The open underside of a quadcopter's motor arm needs a closing piece that works as the lower flange of the beam; x is in mm from the motor's axis toward the body, z from the body's seat, on which this piece lies. The arm's edges are at z 1.3, and it offers Ø8.4 sockets, z 6.7 to 7.9, round two M3 motor screws at (−6.7, 6.7) and (6.7, −6.7) with 5.7 mm heads, 6 mm tubes round M3 body screws at (67, ±9), and an end wall at x 77.5 with side walls 10.7 either side of the centre line. A warm controller board, 13.8 wide and 15.8 beyond x 70, rests at z 3.4 from x 18.5 on, the body's sill is at x 55, and 100 N down on the motor puts some 470 N of compression along the piece; 12,000 are needed a year.

A flat lid held only by screws would slip along the arm and leave the channel to bend alone. This one has to lock to it at both ends.

It is a 1.3 mm plate in PA6-GF30, injection moulded from the root end so that the fibres lie along the load. Two hollow spigots reach up into the motor's seat; the motor screws' heads sit inside them and clamp the tray. At the root, two keys 3 mm high fit between the screw tubes and the end wall with 0.1 mm of play. Their end faces, about 2.3 × 3 mm each, take 470 N at 34 MPa.

A lip 1.2 mm high holds the channel's sides apart and runs out before the sill. Short ribs support the board's edges. Two cooling slots, 14 × 1.8 mm, lie under the board and run along the arm, where they take the least area from the flange.

The model, in CadQuery:

```python
"""Arm tray; the body's seat is at z 22 here. The beam's lower flange: two spigots in the motor's pad and two keys in the root take the load along it, and a lip holds the channel's sides."""

import math
import cadquery as cq

WALL = 1.5
DRAFT = 1.5
M3_CLEAR = 3.4
ARM_BOTTOM_Z = 22
ARM_SPLIT_Z = 23.3
ARM_SIDE = [(6, 13.7), (35, 9.1), (58.5, 11.6)]
ARM_INSIDE = [(6, 12), (35, 7.6), (61, 9)]  # the walls thicken toward the root, where the bending is greatest
TRAY_EDGE_R = 0.8
ROOT_FROM = 56.5
ROOT_TO = 79
ROOT_HALF = 12.2
ROOT_LEAD_IN = 0.8
CUP_R = 16.2
MOTOR_Z = 31.4
ARM_SCREWS, ARM_TUBE_D = [(67, -9), (67, 9)], 6
MOTOR_SCREWS = [(r * math.cos(math.radians(a)), r * math.sin(math.radians(a))) for r, a in ((8, 45), (9.5, 135), (8, 225), (9.5, 315))]  # 16 x 19 motor foot
TRAY_SCREWS = MOTOR_SCREWS[1::2]  # these two hold the tray as well
MOTOR_SCREW_Z = MOTOR_Z - 2.7
KEY_PLAY, KEY_H, SPIGOT_D, SPIGOT_H, SPIGOT_BORE, LIP = 0.1, 3, 8.4, 1.2, 6.2, (0.9, 1.2)
ESC_FROM = 18.5
ESC_HALF = 6.9
ESC_END_HALF = 7.9
ESC_RESTS = (22, 59.5)
RIB = 1.1
BOARD_Z = 25.4


def tan(degrees):
    return math.tan(math.radians(degrees))


def block(x0, x1, y0, y1, z0, z1, draft=DRAFT):
    """A block with these sizes at z0, which narrows toward z1."""
    lean = abs(z1 - z0) * tan(draft)
    (x0, x1), (y0, y1) = sorted((x0, x1)), sorted((y0, y1))
    return (
        cq.Workplane("XY", origin=((x0 + x1) / 2, (y0 + y1) / 2, z0))
        .rect(x1 - x0, y1 - y0)
        .workplane(offset=z1 - z0)
        .rect(x1 - x0 - 2 * lean, y1 - y0 - 2 * lean)
        .loft(ruled=True)
    )


def post(x, y, d, z0, z1, draft=1.0):
    """A round post of diameter d at z0, which narrows toward z1."""
    at, toward = cq.Vector(x, y, z0), cq.Vector(0, 0, z1 - z0)
    height = abs(z1 - z0)
    if draft:
        return cq.Solid.makeCone(d / 2, d / 2 - height * tan(draft), height, at, toward)
    return cq.Solid.makeCylinder(d / 2, height, at, toward)


def drafted(outline, height, draft):
    """The solid on a closed outline, which narrows over the height (down if negative)."""
    wire = outline.val()
    end = wire.offset2D(-abs(height) * tan(draft), "intersection")[0].translate(cq.Vector(0, 0, height))
    return cq.Workplane(obj=cq.Solid.makeLoft([wire, end], True))


def arm_bar(side, z0, z1, edge=0.0, inset=0.0):
    """The waisted beam, drafted from z0 toward z1 and rounded there."""
    (x0, y0), (x1, y1), (x2, y2) = [(x, y - inset) for x, y in side]
    outline = (
        cq.Workplane("XY", origin=(0, 0, z0))
        .moveTo(x0, -y0)
        .threePointArc((x1, -y1), (x2, -y2))
        .lineTo(x2, y2)
        .threePointArc((x1, y1), (x0, y0))
        .close()
    )
    bar = drafted(outline, z1 - z0, DRAFT)
    if edge:
        bar = bar.faces(">Z" if z1 > z0 else "<Z").edges("<Y or >Y").fillet(edge)
    return bar


def arm_root(z1):
    """The end that slides into the chassis: it widens gently out of the beam, and has a lead-in."""
    half = [(ROOT_FROM, ROOT_HALF - 1.4), (ROOT_FROM + 3, ROOT_HALF), (ROOT_TO - ROOT_LEAD_IN, ROOT_HALF), (ROOT_TO, ROOT_HALF - ROOT_LEAD_IN)]
    outline = cq.Workplane("XY", origin=(0, 0, ARM_SPLIT_Z)).polyline([(x, -y) for x, y in half] + half[::-1]).close()
    return drafted(outline, z1 - ARM_SPLIT_Z, 1)


def tray_bores():
    """The wells in which two of the motor's screws sit."""
    return [post(x, y, SPIGOT_BORE + 0.2, ARM_BOTTOM_Z, MOTOR_SCREW_Z) for x, y in TRAY_SCREWS]


lip_top, key_from, key_to = ARM_SPLIT_Z + LIP[1], ARM_SCREWS[0][0] + ARM_TUBE_D / 2 + KEY_PLAY, ROOT_TO - WALL - KEY_PLAY
lip = (
    arm_bar(ARM_INSIDE, ARM_SPLIT_Z, lip_top, inset=KEY_PLAY)
    .cut(arm_bar(ARM_INSIDE, lip_top, ARM_SPLIT_Z, inset=KEY_PLAY + LIP[0]))
    .intersect(block(ESC_FROM, ROOT_FROM - 6, -ROOT_HALF, ROOT_HALF, ARM_SPLIT_Z, lip_top, 60))  # it runs out before the chassis's sill
)

tray = (
    cq.Workplane(obj=post(0, 0, 2 * CUP_R, ARM_SPLIT_Z, ARM_BOTTOM_Z, 2))
    .faces("<Z")
    .edges()
    .fillet(TRAY_EDGE_R)
    .union(arm_bar(ARM_SIDE, ARM_SPLIT_Z, ARM_BOTTOM_Z, TRAY_EDGE_R - 0.1))
    .union(arm_root(ARM_BOTTOM_Z))
    .union(lip)
)
for side in (1, -1):
    tray = tray.union(block(key_from, key_to, side * (ESC_END_HALF + 0.4), side * (ROOT_HALF - WALL - KEY_PLAY), ARM_SPLIT_Z, ARM_SPLIT_Z + KEY_H, 1))
    for x in ESC_RESTS:
        tray = tray.union(block(x - RIB / 2, x + RIB / 2, side * (ESC_HALF - 0.9), side * (ESC_HALF + 1.3), ARM_SPLIT_Z, BOARD_Z, 1))
for x, y in TRAY_SCREWS:
    tray = tray.union(cq.Workplane(obj=post(x, y, SPIGOT_D + 0.1, ARM_SPLIT_Z, MOTOR_SCREW_Z + SPIGOT_H)))
for bore in tray_bores():
    tray = tray.cut(cq.Workplane(obj=bore))
for x, y in TRAY_SCREWS + ARM_SCREWS:
    tray = tray.cut(cq.Workplane(obj=post(x, y, M3_CLEAR, ARM_BOTTOM_Z, MOTOR_Z, 0)))

# cooling slots under the transistors, along the load
slots = (
    cq.Workplane("XY", origin=(ARM_SIDE[1][0], 0, ARM_BOTTOM_Z))
    .pushPoints([(0, -2.5), (0, 2.5)])
    .slot2D(14, 1.8)
    .extrude(ARM_SPLIT_Z - ARM_BOTTOM_Z)
)

result = tray.cut(slots)
```
